At the front of a robot a laser scanner, 70 mm across, turns in a level slot and must see out ahead and to both sides; its axis is 265 mm ahead of the tower's centre, its scan plane 340 mm above the floor and its top at 348 mm. The slot's floor, at 329 mm, belongs to the fixed lower shell, and so do the side panels, whose inner faces are 233 mm either side of centre; the lift-off hood above is 1 mm steel, and its lower edge, at 351 mm, runs straight across 323 mm ahead for 151 mm each side of centre, then slants back to 234 mm out and 198 mm ahead. Close the hood's underside and the back of the slot, without touching the fixed parts, for 12 robots a year.

One sheet with one right-angle fold does both jobs: a level roof under the hood, and a wall down the back of the slot. It is 1 mm DC01, so that it can be welded to the hood and coated with it.

The roof's underside lies at 351 mm, 3 mm above the scanner's head. Its outline follows the hood's lower edge, and no flange or screw hangs down from it, because anything there would cast a blind spot.

I put the wall 192 mm ahead of centre. That is 38 mm behind the scanner's body, so the view stays open to the sides and a little to the rear. The wall ends 2 mm above the slot's floor, and the roof stops 3 mm short of each side panel. The hood can therefore settle on its own seat and lift straight off.

The part in FreeCAD (millimetres):

```python
"""Front roof."""

import math
import FreeCAD as App
import Part
from FreeCAD import Vector

SIDE_X = 234
FRONT_Y = 323
LIDAR_Z, SLOT_H = 340, 22
SILL_Z, ROOF_Z = LIDAR_Z - SLOT_H / 2, LIDAR_Z + SLOT_H / 2
SLOT_FRONT_Y = 192
NOSE_X, EYE_Y = 151, 198
SKIN, SEAM = 1, 0.2  # sheet thickness and root gap of the welded seams
SHUT_GAP = 2  # the hood stands this far clear of the lower shell, so that it bears on the tower deck alone

inset = SKIN + SEAM / 2
shut_line = SIDE_X - SKIN  # the hood lifts off inside the side panels
end_x = shut_line - SHUT_GAP - SKIN
nose_y = FRONT_Y - inset
foot_z = SILL_Z + SHUT_GAP

# One sheet, joined at an inner radius of SKIN
bend_y, bend_z = SLOT_FRONT_Y + SKIN, ROOF_Z - SKIN


def at(y, z):
    return Vector(-end_x, y, z)


def bend(r):
    """The quarter arc of radius r from the front wall up to the roof."""
    d = r * math.sqrt(0.5)
    return Part.Arc(at(bend_y - r, bend_z), at(bend_y - d, bend_z + d), at(bend_y, bend_z + r)).toShape()


inner, outer = SKIN, 2 * SKIN
profile = Part.Wire([
    Part.makeLine(at(bend_y - outer, foot_z), at(bend_y - outer, bend_z)),
    bend(outer),
    Part.makeLine(at(bend_y, bend_z + outer), at(nose_y, bend_z + outer)),
    Part.makeLine(at(nose_y, bend_z + outer), at(nose_y, bend_z + inner)),
    Part.makeLine(at(nose_y, bend_z + inner), at(bend_y, bend_z + inner)),
    bend(inner),
    Part.makeLine(at(bend_y - inner, bend_z), at(bend_y - inner, foot_z)),
    Part.makeLine(at(bend_y - inner, foot_z), at(bend_y - outer, foot_z)),
])
sheet = Part.Face(profile).extrude(Vector(2 * end_x, 0, 0))

# The front corners are cut off along the eye facets
a, b = Vector(SIDE_X, EYE_Y, ROOF_Z - 1), Vector(NOSE_X, FRONT_Y, ROOF_Z - 1)
along = (b - a).normalize()
inward = Vector(-along.y, along.x, 0)
a = a + inward * inset - along * 20
b = b + inward * inset + along * 20
outline = Part.makePolygon([a, b, b - inward * 80, a - inward * 80, a])
eye = Part.Face(outline).extrude(Vector(0, 0, SKIN + 2))

result = sheet.cut(eye).cut(eye.mirror(Vector(0, 0, 0), Vector(1, 0, 0)))
Part.show(result)
```
